Four lens cells in the barrel of a microscope objective have to be pressed together from the rear, and the beam limited there to a numerical aperture of 0.40 at a focal length of 9 mm. From the barrel's rear face, a 17.2 entry leads to a female thread 17 x 0.5 from 0.8 to 4.1. The last cell's rear face is at 3.6, with a rim 16.4 across and an 8.6 bore. Light from the 1.1 mm field passes at up to 3.5 degrees to the axis, nothing may project from the barrel, and the part must come out for service. Yearly need: 2,000.

One piece can both clamp and limit the beam, because the light is parallel here. The aperture is 2 x 9 x 0.40 = 7.2.

A long 7.2 bore would clip the slanting light from the field's edge. The full 7.2 is therefore only 0.4 long, at the front face, and behind it the hole flares to 9. That slope is about 20 degrees, far more than the beam's 3.5.

The nut is 2.8 long, so when it presses on the cell its rear face lies 0.8 inside the barrel. Both thread ends have 0.35 chamfers to start cleanly. Two blind holes, 1.2 across and 1.3 deep on a 13.2 circle, take a pin spanner and stay clear of both flare and thread.

It is turned from brass C360, which cuts a clean 0.5 pitch thread, and blackened so that the face round the stop doesn't shine back at the illuminator.

The part in build123d (millimetres):

```python
"""Rear nut. z = 0 is its own rear face, 0.8 inside the barrel's rear face; +z points toward the cells."""

from build123d import *

LEAD = 0.35
EDGE = 0.15
NUT_THREAD = 17
NUT_L, STOP_D, STOP_L, STOP_FLARE_D = 2.8, 7.2, 0.4, 9  # the stop is 2 x f x NA
NUT_HOLE_D, NUT_HOLE_PCD, NUT_HOLE_DEPTH = 1.2, 13.2, 1.3


def rim(d, length, edge=EDGE):
    return [(d, 0, edge), (d, length, edge)]


NUT_OUT = rim(NUT_THREAD, NUT_L, LEAD)
NUT_IN = [(STOP_FLARE_D, 0), (STOP_D, NUT_L - STOP_L), (STOP_D, NUT_L)]


def chamfered(points):
    """An outline as (radius, z), each chamfered corner replaced by its two ends."""
    corners = [Vector(p[0] / 2, p[1]) for p in points]
    result = []
    for i, (point, corner) in enumerate(zip(points, corners)):
        beside = corners[i - 1], corners[(i + 1) % len(corners)]
        result += [corner + (other - corner).normalized() * point[2] for other in beside] if point[2:] else [corner]
    return [(v.X, v.Y) for v in result]


def half_section(outside, inside):
    with BuildSketch(Plane.XZ) as section:
        Polygon(*chamfered(outside + inside[::-1]), align=None)
    return section.sketch


with BuildPart() as nut:
    revolve(half_section(NUT_OUT, NUT_IN), Axis.Z)
    with BuildSketch():  # pin spanner holes
        with PolarLocations(NUT_HOLE_PCD / 2, 2):
            Circle(NUT_HOLE_D / 2)
    extrude(amount=NUT_HOLE_DEPTH, mode=Mode.SUBTRACT)

result = nut.part
```
